A steering gear's housing is short; this part carries the far end of its rack. Distances run outward from the bottom of the housing's seat.
- Housing seat: 34 mm bore, 27 mm deep, press fit.
- A 22 mm rack slides through.
- A bush, 27.04 mm outside and 16 mm long, is centred at 136.5 mm and kept in by a 1.2 mm snap ring for a 27 mm bore.
- A bracket with a 35.4 mm eye is welded on at 91 to 94 mm.
- A collar of 34 mm bore, 15.5 mm long, is pressed on from the outer end and must stop at 105 mm.
- The outer end, at 148.5 mm, stops a 30 mm ball socket.
- Rubber folds, 38 mm inside, close over the last 24 mm.
- The rack loads the bush sideways with up to 2.0 kN.
- Mud and salt outside; 10,000 a year.

The bracket is welded on, so I take drawn S355 tube, sawn and turned, and plate it with zinc after welding.

A 35 x 5 mm tube has a 25 mm bore, which clears the rack by 1.5 mm all round. Opened to 27 mm for the bush, it leaves a 1 mm shoulder. A 3 mm wall would have a 29 mm bore and could not hold the bush at all.

Both press seats are turned to 34.08 mm, 0.08 mm over their 34 mm bores. The step back up to 35 mm stops the collar at 105 mm. The last 24 mm are slimmed to 31 mm, so the rubber folds have 3.5 mm of room. A 28 mm groove near the end takes the snap ring.

Strength is ample: 2.0 kN acting 44 mm beyond the bracket gives 88 Nm, or 28 MPa in the full section.

The part in CadQuery (millimetres):

```python
"""Rack tube. From its outer end."""

import cadquery as cq

MIDDLE = -59  # midway between the ball joints
BARREL_START = -46
BARREL_END = 41.5
BOOT_SEAT_L = 8
HOUSING_END = BARREL_END + BOOT_SEAT_L  # stops the right socket
TUBE_SEAT_D, TUBE_SEAT_L = 34, 27  # the tube bottoms in it
TUBE_D, TUBE_WALL, TUBE_PRESS = 35, 5, 0.08
TUBE_END = 2 * MIDDLE - HOUSING_END  # stops the left socket
TUBE_L, SPIGOT_L = BARREL_START + TUBE_SEAT_L - TUBE_END, TUBE_SEAT_L + 0.5
TUBE_NOSE_D, TUBE_NOSE_L, TUBE_CONE_L, TUBE_EDGE = 31, 24, 4, 0.2  # slim where the folds close over it
BUSH_D = 27
BUSH_L = 16
BUSH_AT = 4
CLIP_GROOVE_D = 28
CLIP_GROOVE_W = 1.3
CLIP_AT = 2.5
COLLAR_AT = -124

r, seat, nose, bore, bush = TUBE_D / 2, (TUBE_SEAT_D + TUBE_PRESS) / 2, TUBE_NOSE_D / 2, TUBE_D / 2 - TUBE_WALL, BUSH_D / 2

# half section, corners (r, z)
outline = [
    (bush, TUBE_EDGE),
    (bush + TUBE_EDGE, 0),
    (nose - 0.5, 0),
    (nose, 0.5),
    (nose, TUBE_NOSE_L),
    (seat, TUBE_NOSE_L + TUBE_CONE_L),
    (seat, COLLAR_AT - TUBE_END),
    (r, COLLAR_AT - TUBE_END),
    (r, TUBE_L - SPIGOT_L),
    (seat, TUBE_L - SPIGOT_L),
    (seat, TUBE_L - 1),
    (seat - 0.5, TUBE_L),
    (bore, TUBE_L),
    (bore, BUSH_AT + BUSH_L),
    (bush, BUSH_AT + BUSH_L),
]
tube = cq.Workplane("XZ").polyline(outline).close().revolve(360, (0, 0, 0), (0, 1, 0))

clip_groove = cq.Workplane("XY").workplane(offset=CLIP_AT).circle(CLIP_GROOVE_D / 2).extrude(CLIP_GROOVE_W)

result = tube.cut(clip_groove)
```
